Two cable harnesses, 20 and 10 mm thick, come up through the middle of a robot's turret and bend over toward its side. They need a guard against knocks and falling cartons of 12 kg. Take the swivel axis as x = y = 0 and a machined pad as z = 0. The harnesses rise at y = 10 and y = −12, the thicker one peaks at z = 111, and both leave toward −x near y = −120 to −142. The pad has two M8 threads at x = −25 and 35, y = −186. A motor stands at x = −50. On the other side a casting stands at x = 66 and curves over the cables above z = 91 with a radius of 48 mm; behind, a rib stands at y = 108. Under the cables the turret's cast top lies at z = 36, sloping to 34 at the rib, and the cables' rubber grommet stands up to z = 37. The guard can only slide in along y, from the side of the threads. Dusty hall, 300 a year.

The guard has to bridge the cables from one foot, because the only threads lie on one side. One strip of mild steel does it: laser-cut, folded three times, tumbled and painted black.

The strip is 90 mm wide, from x = −42 to 48, which clears the motor by 8 mm and stays inside the casting's hollow. Its foot takes two M8 screws through 9 mm holes. From there it rises to z = 115, runs back over both harnesses to y = 86 and turns down 77 mm behind them. The underside clears the thick harness by 4 mm. Both sides stay open, so the harnesses can leave toward −x without a cut-out. The 6 mm sheet is bent to an inside radius of 6 mm, and the turned-down end stiffens the free edge.

Falling cartons set the thickness and the length of the turned-down end. A free arm of 2 mm sheet would not stop them: a carton of 12 kg merely laid on its middle, 118 mm from the upright, puts 118 N × 118 mm = 13.9 N m on a section of 60 mm³: 232 MPa, where mild steel yields at 235. Such a strip sags 20 mm there, and only 4 mm are free above the thick harness. So the sheet is 6 mm thick, and the turned-down end reaches to z = 38: it passes over the grommet as the hood slides in, and under a blow comes to rest on the turret's cast top, 4 mm below. Held at both ends, the hood bears 2.1 kN at its middle before it yields, 18 times the carton's weight, and has then sunk 3 of the 4 mm above the harness. A carton dropped on it is still to be tried.

CAD program (CadQuery, mm):

```python
"""Harness hood. z = 0 lies 271 below the pad, which the brief takes as its z = 0."""

import cadquery as cq

CLEARANCE = {8: 9}
BRACKET_PAD = 271
HOOD_SCREWS = [(-25, -186), (35, -186)]

HOOD_X, HOOD_T, HOOD_LINE = (-42, 48), 6, [(-202, BRACKET_PAD), (-150, BRACKET_PAD), (-150, 386), (86, 386), (86, 309)]  # under a blow its end rests on the turret
HOOD_BACK = [(-202, BRACKET_PAD + HOOD_T), (-150 - HOOD_T, BRACKET_PAD + HOOD_T), (-150 - HOOD_T, 386 + HOOD_T), (86 + HOOD_T, 386 + HOOD_T), (86 + HOOD_T, 309)]

# the square bends, as (y, z)
INNER_BENDS = [HOOD_BACK[1], HOOD_LINE[2], HOOD_LINE[3]]
OUTER_BENDS = [HOOD_LINE[1], HOOD_BACK[2], HOOD_BACK[3]]


def make_harness_hood():
    hood = (
        cq.Workplane("YZ", origin=(HOOD_X[0], 0, 0))
        .polyline(HOOD_LINE + HOOD_BACK[::-1])
        .close()
        .extrude(HOOD_X[1] - HOOD_X[0])
    )
    middle = sum(HOOD_X) / 2
    for bends, radius in ((INNER_BENDS, HOOD_T), (OUTER_BENDS, 2 * HOOD_T)):
        for y, z in bends:
            hood = hood.edges("|X").edges(cq.selectors.NearestToPointSelector((middle, y, z))).fillet(radius)
    return (
        hood.copyWorkplane(cq.Workplane("XY", origin=(0, 0, BRACKET_PAD + HOOD_T)))
        .pushPoints(HOOD_SCREWS)
        .hole(CLEARANCE[8], HOOD_T + 1)
    )


result = make_harness_hood()
```
